Design the swinging arm that holds a coin vibration motor, 10 mm across and 3.4 mm thick, against the calf. The motor must shake square to the skin. The arm turns on an upright 4 mm pin, 86 mm from the calf's axis, between lugs 19 mm apart. Parked, it points 71 degrees off the line to that axis, and it swings in 45 degrees. Skin lies between 45 and 75 mm from the axis.

A spring round the pin, 6.7 mm across and 13.1 mm tall, pushes on the arm with a straight leg of 1 mm wire. It gives 87 N mm parked and 53 fully in, and the press on the skin should be 0.8 to 2 N. At full swing the arm stops on a rubber strip beside the pin. A 5 × 2 mm magnet, 33 mm from the pin on the outer side, holds it parked. A leg may lean on it with 5 N. 20 a year.

With 60 mm from pin to motor, the pod's face travels from about 80 to 33 mm off the calf's axis, which covers all the skin. On that skin the spring acts over a lever of 57 to 60 mm and presses with 1.5 to 1.0 N.

The pod is a rounded disc, 15 mm across and 9 mm high, with the motor lying flat in a pocket open to one face. Its weight whirls in the plane that is square to the skin.

At the root, two 2.5 mm knuckles run on the pin above and below the spring, drilled in line to 4.2 mm. That 18.6 mm of height keeps the arm from drooping. A back joins the knuckles, with a groove for the spring's leg and a heel for the rubber stop.

The beam tapers to 9 mm high, and thickens from 3.6 mm where it leaves the root to 5.2 mm at the pod. Under 5 N it sees some 9 MPa at the magnet's recess, far below the 48 that PA12 bears. It is sintered on edge, so it bends along its layers.

The part in build123d (millimetres):

```python
"""Exciter arm. Parked, about its hinge."""

from math import acos, cos, degrees, radians, sin
from build123d import *

PUSH = 0.2
PIN_L = 24
FORK_BORE = 4.2
LUG_T = 2.5
KNUCKLE_R = 3.3
KNUCKLE_T = 2.5
LUG_GAP = PIN_L - 2 * LUG_T
FORK_H, FORK_ARC, FORK_GUSSET, FORK_BACK = LUG_GAP - 2 * PUSH, 12, [(2.6, 2), (0.1, 5.5)], (-5, -1)
COIL_ROOM = 7.6
HEEL_X = -0.2
HEEL_L = 7
HEEL_TIP = 1.4
MAGNET_D, MAGNET_T = 5, 2  # two magnets hold the arm parked with 6 N, against 2.6 N from the spring
SPRING_WIRE = 1
COIL_R = 2.85
COIL_PITCH = 1.05
COIL_TURNS = 11
LEG_L, FIXED_LEG, ARM_LEG = 10, 105, 84  # the legs' headings when parked
PARK_R, REACH, SKIN_R = 73, 40, 59  # the rig's other arm carries a sensor head, and this one shares its swing: radius of that head's face when parked, its travel, and its radius on a typical calf
PIVOT_R = 78.3
ARM_L = 52
ARM_RI = 75
ARM_RO = 78.6
PIEZO_T = 0.2
PLATE_T = 0.5
FILM_T = 0.2
WASHER_T = 1.5
SEAT_DEPTH = 2 * PLATE_T + PIEZO_T + WASHER_T
BALL_D = 5
BALL_Z = SEAT_DEPTH + BALL_D / 2
EXCITER_L = 60
BEAM_Y, BEAM_H, BEAM_TAPER, BEAM_MAGNET = (-4, 1.5), 9, (12, 26), 33
POD_D, POD_EDGE, MOTOR_D, MOTOR_T = 15, 1.5, 10, 3.4
HANGING = (Align.CENTER, Align.CENTER, Align.MAX)


def polar(radius, angle, z=0):
    return Vector(radius * cos(radians(angle)), radius * sin(radians(angle)), z)


def outline(plane, points):
    with BuildSketch(plane) as sketch:
        Polygon(*points, align=None)
    return sketch.sketch


def slab(xs, ys, zs, mode=Mode.ADD):
    """A box between two values on each axis, on the part being built."""
    with Locations(Pos(*(sum(span) / 2 for span in (xs, ys, zs)))):
        Box(*(abs(b - a) for a, b in (xs, ys, zs)), mode=mode)


def both(half):
    return -half, half


def corner(a, b, opposite):
    """The angle between two sides of a triangle."""
    return degrees(acos((a ** 2 + b ** 2 - opposite ** 2) / (2 * a * b)))


def arm_angle(face_radius):
    """Between the rig's other arm, which carries the sensor head, and the line from its pivot to the calf's axis."""
    return corner(PIVOT_R, ARM_L, face_radius + FILM_T + BALL_Z)


ARM_SET, ARM_SWING = (arm_angle(PARK_R) - arm_angle(radius) for radius in (SKIN_R, PARK_R - REACH))
BEAM = Rot(0, 0, 180 - arm_angle(PARK_R))  # from a hinge, x along its parked arm
FORK_END = [polar(radius, FORK_ARC) - Vector(PIVOT_R, 0) for radius in (ARM_RO, ARM_RI)]
POD = BEAM * Pos(EXCITER_L, 0)
CATCH = BEAM * Pos(BEAM_MAGNET, BEAM_Y[0] - PUSH) * Rot(90, 0, 0)
COIL_ANGLE = 360 * COIL_TURNS + FIXED_LEG + 180 - ARM_LEG - ARM_SET
COIL_H = COIL_PITCH * COIL_ANGLE / 360
LEG_ROOM = FORK_H - 2 * KNUCKLE_T - COIL_H


def leg_place(heading, side):
    """Where a leg of the spring leaves the coil, with x along it: side 1 is the fixed leg, and -1 the arm's."""
    return Rot(0, 0, heading) * Pos(0, -side * COIL_R, -side * COIL_H / 2)


def arm_fork():
    """The arm's root: two knuckles, and a back that runs round the coil to the heel."""
    heel = [(Rot(0, 0, -ARM_SWING) * Pos(x, y)).position for x, y in ((HEEL_X - HEEL_TIP, -HEEL_L), (HEEL_X, -HEEL_L), (HEEL_X, 0))]
    with BuildPart() as fork:
        with BuildSketch():
            Circle(KNUCKLE_R)
            Polygon(*FORK_GUSSET, *FORK_END, FORK_BACK, *heel, align=None)
        extrude(amount=FORK_H / 2, both=True)
        Cylinder(COIL_ROOM / 2, FORK_H - 2 * KNUCKLE_T, mode=Mode.SUBTRACT)
        slab((0, COIL_ROOM), both(COIL_ROOM), both(FORK_H / 2 - KNUCKLE_T), Mode.SUBTRACT)
        # The groove in which the spring's leg bears
        with Locations(leg_place(ARM_LEG, -1) * Pos(0, SPRING_WIRE / 2)):
            Box(LEG_L + 1, COIL_ROOM, LEG_ROOM, align=(Align.MIN, Align.MAX, Align.CENTER), mode=Mode.SUBTRACT)
        Hole(FORK_BORE / 2)
    return fork.part


(start, end), half = BEAM_TAPER, FORK_H / 2
with BuildPart() as arm:
    with Locations(POD):
        Cylinder(POD_D / 2, BEAM_H)
    fillet(arm.edges().filter_by(GeomType.CIRCLE), POD_EDGE)
    add(arm_fork())
    extrude(outline(Plane.XY, [*[(POD * Pos(0, y)).position for y in BEAM_Y], *FORK_END[::-1]]), half, both=True)
    for side in both(1):
        flank = [(start, half), (end, BEAM_H / 2), (EXCITER_L, BEAM_H / 2), (EXCITER_L, FORK_H), (start, FORK_H)]
        extrude(outline(Plane(BEAM * Rot(90, 0, 0)), [(x, side * z) for x, z in flank]), POD_D, both=True, mode=Mode.SUBTRACT)
    with Locations(POD * Pos(0, 0, MOTOR_T / 2)):
        Cylinder(MOTOR_D / 2 + PUSH, BEAM_H, align=HANGING, mode=Mode.SUBTRACT)
    with Locations(CATCH):
        Cylinder((MAGNET_D + PUSH) / 2, MAGNET_T, align=HANGING, mode=Mode.SUBTRACT)

result = arm.part
```
